Technicians pull instrument panels out of a console and lay them face down on the bench, and each panel has two handles for that. The panel is 3 mm aluminium, with pairs of 4.5 mm holes 102 mm apart for M4 × 12 screws put in from behind. The tallest knob stands 23 mm above the panel's face and must not touch the bench. Four gloveless fingers should fit through. One hand may take the whole panel, so allow 50 N on one handle. The handles are touched daily and stay in view. Eight a year.

Eight millimetre stainless rod, bent to a bow and polished, needs no coating that hands could wear off. The bow stands 36 mm above the panel, so a panel laid face down rests on its handles with 13 mm under the tallest knob.

The legs are 102 mm apart on centres, which leaves 94 mm between them and 28 mm under the bar for four fingers. The bends have a 12 mm radius on the centreline. Each leg then keeps 20 mm of straight rod, and the M4 thread, 10 mm deep with its pilot drilled a little further, stays within it.

A 12 mm screw through the 3 mm panel has 9 mm in the thread. 50 N at the middle of the bar bends it with 1,275 N mm, or about 25 MPa. The rod's thickness is chosen for the hand and for the thread.

The part in OpenSCAD (millimetres):

```openscad
// Panel handle.

$fn = 96;
eps = 0.01;

DRILL_POINT = 118;
PITCH = 0.7;  // M4, ISO 261

HANDLE_D = 8;
HANDLE_RISE = 32;
HANDLE_BEND = 12;
HANDLE_THREAD = 10;
PANEL_HANDLE = 102;


// Blind thread, drilled three pitches deeper, ending in the drill's point.
module tapped(d, depth, pitch) {
    drill_r = (d - pitch) / 2;
    drill_depth = depth + 3 * pitch;
    rotate_extrude()
        polygon([
            [0, -eps],
            [d / 2, -eps],
            [d / 2, depth],
            [drill_r, depth],
            [drill_r, drill_depth],
            [0, drill_depth + drill_r / tan(DRILL_POINT / 2)]
        ]);
}

// Round bar along a U-shaped path in the YZ plane.
module bow(span) {
    steps = $fn / 4;
    bend_y = span / 2 - HANDLE_BEND;
    bend_z = HANDLE_RISE - HANDLE_BEND;

    // Each station is [y, z, turn of the section].
    path = concat(
        [[-span / 2, 0, 0]],
        [for (i = [0:steps]) let (a = 90 * i / steps)
            [-bend_y - HANDLE_BEND * cos(a), bend_z + HANDLE_BEND * sin(a), a]],
        [for (i = [0:steps]) let (a = 90 + 90 * i / steps)
            [bend_y - HANDLE_BEND * cos(a), bend_z + HANDLE_BEND * sin(a), a]],
        [[span / 2, 0, 180]]
    );
    last = len(path) - 1;

    points = [
        for (p = path, i = [0:$fn - 1])
            let (t = 360 * i / $fn, u = HANDLE_D / 2 * sin(t))
            [HANDLE_D / 2 * cos(t), p[0] - u * cos(p[2]), p[1] + u * sin(p[2])]
    ];
    sides = [
        for (k = [0:last - 1], i = [0:$fn - 1])
            let (j = (i + 1) % $fn)
            [k * $fn + i, k * $fn + j, (k + 1) * $fn + j, (k + 1) * $fn + i]
    ];
    ends = [
        [for (i = [$fn - 1:-1:0]) i],
        [for (i = [0:$fn - 1]) last * $fn + i]
    ];
    polyhedron(points, concat(sides, ends), convexity = 4);
}

module bow_handle(span) {
    difference() {
        bow(span);
        for (y = [-span / 2, span / 2])
            translate([0, y, 0])
                tapped(4, HANDLE_THREAD, PITCH);
    }
}

bow_handle(PANEL_HANDLE);
```
